Two ball bearings, each 24 mm outside and 6 mm wide, carry a drone motor's shaft in one hub. Design what keeps them apart.

The hub's bore is 24 mm. It ends at the top in an inward lip and is closed from below by a flat plate, 26.5 mm from that lip. The bearings belong at the two ends of this space. The propeller pulls up on the lower bearing with 145 N, and that force has to reach the lip by way of the upper bearing's outer ring.

Only the outer rings may be touched: their faces are solid outside a 20.6 mm circle, while inner rings and shaft turn at up to 3,000 rpm. The piece drops in by hand, between the two bearings. The space is enclosed. We make 900 motors a year.

The length follows from the stack: 26.5 less two bearings of 6 mm is 14.5 mm. This is the size that matters. Too long, and the lower bearing stands proud of the hub; too short, and the bearings can move. I therefore part the piece off long and face it to length.

A plain ring does the rest. Its bore is 21 mm, just outside the 20.6 mm circle, so it presses on the outer rings only. The outside is 23.9 mm, which lets it drop into the 24 mm bore without jamming. Both outer edges have a 0.3 mm chamfer to lead it in and keep burrs off the bearings' faces.

That leaves a 1.45 mm wall and 102 mm² of section. The 145 N thrust makes 1.4 MPa, so strength decides nothing. Aluminium 6061 is light and turns easily from tube.

CAD program (CadQuery, mm):

```python
"""Bearing sleeve."""

import cadquery as cq

BASE_H = 28
BEARING_D = 24
BEARING_W = 6
LIP_D, LIP_T = 21, 1.5
SLEEVE_D, SLEEVE_L, SLEEVE_LEAD = BEARING_D - 0.1, BASE_H - LIP_T - 2 * BEARING_W, 0.3

result = (
    cq.Workplane("XY")
    .circle(SLEEVE_D / 2)
    .extrude(SLEEVE_L)
    .faces("<Z or >Z")
    .edges()
    .chamfer(SLEEVE_LEAD)
    .faces(">Z")
    .workplane()
    .hole(LIP_D)
)
```
